The right end of a robot's brush head needs a fixed end plate through which the 88 mm roller is drawn out sideways. In side view, with y rearward and z from the floor, the roller's axis is at (-120, 44), and the plate lies against the head's sawn end, which has ports for 4.2 mm screws at (-168, 62), (-168, 28), (-77, 98) and (-59, 17.9). A removable cap that carries the roller's bearing lies on the outer face, located by two 4 mm dowels at (-108, 98) and (-183, 61) and held by M5 thumb screws at (-184, 46) and (-92, 93). A litter tray slides out past it, filling everything from y -67.9 rearward above z 24.5. Nothing may hang below z 12, and the bearing's load is under 50 N. Quantity: 2,000 a year.

The roller must pass, so the opening is 91 mm, 1.5 mm clear all round. Its lower edge would lie below the floor, so the plate is open at the bottom and wraps the roller like a horseshoe. The two corners there are rounded by 1 mm to spare the bristles.

Flat 3 mm S235 is laser-cut and powder coated. The dowel holes are reamed, because they set the bearing's place each time the cap goes back on. The dowels lie far apart, 84 mm, which keeps angular play small. The thumb screws run in clinch nuts, since 3 mm would give M5 under four threads.

The rear edge stops at y -68.5, 0.6 mm ahead of the tray. That leaves a neck only 6 mm wide beside the opening. It is the weak place, but the screw ports above and below it tie the plate to the head.

The model, in build123d:

```python
"""Idler plate. It stays on the housing; the roller comes out through it."""

import math
from build123d import *

CUT = Mode.SUBTRACT
CLINCH_HOLE = {4: 5.4, 5: 6.4}  # for self-clinching nuts, where the sheet is thinner than the screw
PASS = 4.8


def spot(axis, at, p):
    """A point from its place along an axis and its two other coordinates, in the order x, y, z."""
    return Vector(*{"x": (at, p[0], p[1]), "y": (p[0], at, p[1]), "z": (p[0], p[1], at)}[axis])


def outline(axis, at, corners):
    """A closed wire square to an axis. A corner's third number is its radius."""
    points, stops = [spot(axis, at, c) for c in corners], []
    for k, (p, c) in enumerate(zip(points, corners)):
        if len(c) < 3 or not c[2]:
            stops.append((p, None, p))
            continue
        back, on = (points[k - 1] - p).normalized(), (points[(k + 1) % len(points)] - p).normalized()
        half = math.acos(back.dot(on)) / 2
        stops.append((p + back * (c[2] / math.tan(half)), p + (back + on).normalized() * (c[2] / math.sin(half) - c[2]), p + on * (c[2] / math.tan(half))))
    edges = []
    for (a, mid, b), following in zip(stops, stops[1:] + stops[:1]):
        if mid is not None:
            edges.append(Edge.make_three_point_arc(a, mid, b))
        if (following[0] - b).length > 1e-6:
            edges.append(Edge.make_line(b, following[0]))
    return Wire(edges)


def rod(axis, a, b, p, d, d_end=None):
    plane = Plane(spot(axis, a, p), z_dir=spot(axis, b - a, (0, 0)))
    return Solid.make_cylinder(d / 2, abs(b - a), plane) if d_end is None else Solid.make_cone(d / 2, d_end / 2, abs(b - a), plane)


def pad(axis, a, b, corners, mode=Mode.ADD):
    """Feature: an outline extruded along an axis from a to b."""
    extrude(Face(outline(axis, a, corners)), amount=abs(b - a), dir=spot(axis, b - a, (0, 0)).normalized(), mode=mode)


def holes(axis, a, b, d, spots):
    """Feature: a pattern of holes along an axis from a to b."""
    add([rod(axis, a, b, p, d) for p in spots], mode=CUT)


ROLLER = (-120, 44)
ROLLER_R = 44
HEAD_HALF, HEAD_FRONT, HEAD_REAR, HEAD_TOP, HEAD_FLOOR, HEAD_WALL, PLATE_T = 203, -174, 30, 104, 22, 2.5, 3
HEAD_SILL, SPILL_Z = 12, 52  # the lowest edge of metal, and the ramp's crest, over which litter is thrown
RAMP_R = 45.6
RAMP_TO = 77


def round_roller(angle, r, along=0):
    """A (y, z) point r from the roller's axis, and along the tangent from there."""
    s, c = math.sin(math.radians(angle)), math.cos(math.radians(angle))
    return ROLLER[0] + r * s + along * c, ROLLER[1] - r * c + along * s


CREST = (SPILL_Z - round_roller(RAMP_TO, RAMP_R)[1]) / math.sin(math.radians(RAMP_TO))
SPILL_Y = round(round_roller(RAMP_TO, RAMP_R, CREST)[0])
CAP_DOWELS, CAP_SCREWS = [(-108, 98), (-183, 61)], [(-184, 46), (-92, 93)]
HEAD_PORTS = [(-168, 62, 200), (-168, 28, 300), (-77, 98, 270), (-59, 17.9, 315), (24, 98, 225)]  # y, z, the way the slit opens
TRAY = (-199.5, 200, SPILL_Y + 4, HEAD_REAR - 4, HEAD_FLOOR + HEAD_WALL, 92.5)
PLATE_BROW = [(-137, HEAD_TOP + 2, 5), (HEAD_FRONT - 2, 67, 5)]
PLATE_EAR = [(-192, 67, 5), (-192, 38, 5), (HEAD_FRONT - 2, 33, 3)]

x, edge, sill = -HEAD_HALF, TRAY[2] - 1.5, TRAY[4] - 0.5
with BuildPart() as plate:
    pad("x", x - PLATE_T, x, [*PLATE_EAR, (HEAD_FRONT - 2, 20, 3), (ROLLER[0], 20), (ROLLER[0], HEAD_SILL), (-52, HEAD_SILL, 3), (-52, sill, 3), (edge, sill, 1), (edge, HEAD_TOP + 2, 3), *PLATE_BROW])
    for d, spots in {PASS: [p[:2] for p in HEAD_PORTS[:4]], 2 * ROLLER_R + 3: [ROLLER], 4: CAP_DOWELS, CLINCH_HOLE[5]: CAP_SCREWS}.items():
        holes("x", x - 4, x + 1, d, spots)
    fillet([e for e in plate.edges().filter_by(Axis.X) if e.center().Z < HEAD_FLOOR and abs(math.dist(tuple(e.center())[1:], ROLLER) - ROLLER_R - 1.5) < 0.01], 1)

result = plate.part
```
